Students program this robot arm by what its wrist camera sees, so the camera needs a support on top of the wrist. The datum is the centre of the wrist's top face, x forward, z up.

1. The top face is 39.5 mm long and 30.3 mm wide, with four M3 threads, 24 mm along by 10 mm across.
2. The camera board is 28 mm square and 1.2 mm thick, with M2 holes on a 24 mm square. The lens stands 20.5 mm ahead of the board. A socket 10 mm wide, 4 mm high and 6 mm deep, with four thin leads, is on its back, by the upper edge.
3. The camera looks straight forward. The gripping point, at x 119 and z -15.5, should lie within 30° of the lens axis.
4. The hand turns about its own length from x 24 onward, and the lens must stay behind that.
5. The wrist can tilt back 90°. The forearm then stands upright behind this part, with its back at x -39 from z 29 upward.
6. The camera weighs 8 g. 2,000 a year.

With only 8 g to carry, position matters more than strength. One bend in 2 mm 5052 gives a foot on the wrist and an upright face 31 mm wide, just over the board's 28.

The face stands at the rear, its back at x -22, 17 mm clear of the forearm. With the board on 10 mm posts, the lens ends at x 11.7, which leaves 12 mm to the turning hand. The posts also give the 6 mm socket room behind the board.

The lens axis is 32.5 mm above the foot's underside, so the gripping point is 48 mm lower and 107 mm ahead of the lens, 24° below its axis. The face is 49 mm high, enough for the upper M2 holes.

A 14 x 12 mm window behind the board lets the leads out to the rear. The foot has four 3.4 mm holes for its screws, and all free corners are rounded 5 mm.

The part in build123d (millimetres):

```python
"""Camera bracket."""

import math
from functools import cache
from build123d import *

SHEET = 2
BEND_R = 2  # one thickness, the least that 5052 bears
BEND = BEND_R + SHEET
M2_CLEAR = 2.4
M3_CLEAR = 3.4
CORNER_R = 3
ROLL_L = 39.5
CAMERA_FOOT_HOLES = (24, 10)
BRACKET_W, BRACKET_H, BRACKET_R, BRACKET_BACK = 31, 49, 5, 22
BRACKET_WINDOW = (14, 12)
CAMERA_H = 32.5
CAMERA_HOLES = 24
STANDING = (Align.CENTER, Align.MIN)


def polar(radius, angle):
    return radius * math.cos(math.radians(angle)), radius * math.sin(math.radians(angle))


def corners(along, across, x=0, y=0):
    return [(x + i * along / 2, y + j * across / 2) for i in (-1, 1) for j in (-1, 1)]


def flange_plane(azimuth, outside):
    """A flange's outer face: x along the bend, y up from the web's underside."""
    return Plane((*polar(outside, azimuth), 0), x_dir=(*polar(1, azimuth + 90), 0), z_dir=(*polar(1, azimuth), 0))


def flange(face, azimuth, outside, width):
    """A face bent up square from a web that lies on z = 0, with its bend of that width."""
    plane = flange_plane(azimuth, outside)
    with BuildPart() as bent:
        with BuildSketch(Plane(plane.origin, x_dir=plane.z_dir, z_dir=-plane.x_dir)):
            with Locations((-BEND, BEND)):
                Circle(BEND)
                Circle(BEND_R, mode=Mode.SUBTRACT)
                Rectangle(BEND, BEND, align=(Align.MIN, Align.MAX), mode=Mode.INTERSECT)
        extrude(amount=width / 2, both=True)
        extrude(plane * face, SHEET, dir=-plane.z_dir)
    return bent.part


@cache
def bracket_foot():
    with BuildSketch() as foot:
        with Locations((BEND - BRACKET_BACK, 0)):
            Rectangle(BRACKET_BACK - BEND + ROLL_L / 2, BRACKET_W, align=(Align.MIN, Align.CENTER))
        fillet(foot.vertices().group_by(Axis.X)[-1], BRACKET_R)
        with Locations(*corners(*CAMERA_FOOT_HOLES)):
            Circle(M3_CLEAR / 2, mode=Mode.SUBTRACT)
    return foot.sketch


def bracket_flanges():
    with BuildSketch() as face:
        with Locations((0, BEND)):
            Rectangle(BRACKET_W, BRACKET_H - BEND, align=STANDING)
        fillet(face.vertices().group_by(Axis.Y)[-1], BRACKET_R)
        with Locations((0, CAMERA_H)):
            RectangleRounded(*BRACKET_WINDOW, CORNER_R, mode=Mode.SUBTRACT)
            with Locations(*corners(CAMERA_HOLES, CAMERA_HOLES)):
                Circle(M2_CLEAR / 2, mode=Mode.SUBTRACT)
    return [(face.sketch, 180, BRACKET_BACK, BRACKET_W)]


with BuildPart() as bracket:
    extrude(bracket_foot(), SHEET)
    add(flange(*bracket_flanges()[0]))

result = bracket.part
```
